We need a link between a leg and a swinging bar in a folding wooden armchair. It keeps the side of the chair from falling outward.

Both pivots are 6 mm rivets with parallel axes, 135 mm apart. Measured along them, the leg's nylon washer and the bar's nylon washer face each other across 25.4 mm. The link runs against the first at one end and against the second at the other, with 0.2 mm of play at each. The washers are 18 across.

Worst load is a 1,075 N pull with the chair open. The rivets hold both ends square, so they share the moment from the offset. A seat rail passes 25 mm from the line between the pivots, so stay inside that on either side. Expect damp air and outdoor use by day. Two per chair, 10,000 a year.

The two washers don't lie in one plane, so the link has to step over. With 4 mm strip and 0.2 play at each end, the step is 25.4 − 4 − 0.4 = 21 mm.

That offset governs the strength. Each end takes half of it: 1,075 × 10.5 = 11.3 Nm. Strip 20 wide has 13.7 left beside a 6.3 hole, or 36.5 mm³, which gives 309 MPa in bending and 20 in tension. S355 steel yields at 355, so it holds, with little to spare; a proof test should confirm it.

The slope is 25° and sits midway, leaving flat ends for the washers. The bends have an inside radius of 8, two thicknesses, so the strip forms without cracking. The ends are round, with 6.85 mm of metal beyond each hole, enough for clean piercing.

The link is pierced and blanked from strip, bent, tumbled and zinc plated against the damp.

The model, in CadQuery:

```python
"""Cranked link."""

from math import radians, tan
import cadquery as cq

LINK_L = 135
PIVOT_HOLE = 6.3
BAR_T = 20
LINK_W = 20
LINK_T = 4  # the step puts the pull off the strip's line
CRANK_ANGLE, CRANK_R = 25, 8  # slope of the step, and the inside radius of its bends
PIVOT_WASHER_T = 1.6
SEAT_DEPTH = 0.6  # each nylon washer sticks in a seat of its own diameter
PROUD = PIVOT_WASHER_T - SEAT_DEPTH
CRANK = BAR_T + PROUD
CRANK_RUN = CRANK / tan(radians(CRANK_ANGLE))

start = (LINK_L - CRANK_RUN) / 2
end = start + CRANK_RUN
miter = LINK_T / 2 * tan(radians(CRANK_ANGLE / 2))  # shift of the corners either side of the middle line

link = (
    cq.Workplane("XZ")
    .polyline([
        (-LINK_W, 0),
        (start + miter, 0),
        (end + miter, CRANK),
        (LINK_L + LINK_W, CRANK),
        (LINK_L + LINK_W, CRANK + LINK_T),
        (end - miter, CRANK + LINK_T),
        (start - miter, LINK_T),
        (-LINK_W, LINK_T),
    ])
    .close()
    .extrude(LINK_W, both=True)
)

# inside and outside of each bend
for x, z, radius in [
    (start - miter, LINK_T, CRANK_R),
    (start + miter, 0, CRANK_R + LINK_T),
    (end + miter, CRANK, CRANK_R),
    (end - miter, CRANK + LINK_T, CRANK_R + LINK_T),
]:
    link = link.edges(cq.selectors.NearestToPointSelector((x, 0, z))).fillet(radius)

# rounded ends and pivot holes
outline = (
    cq.Workplane("XY")
    .pushPoints([(LINK_L / 2, 0)])
    .slot2D(LINK_L + LINK_W, LINK_W)
    .pushPoints([(0, 0), (LINK_L, 0)])
    .circle(PIVOT_HOLE / 2)
    .extrude(CRANK + LINK_T)
)

result = link.intersect(outline)
```
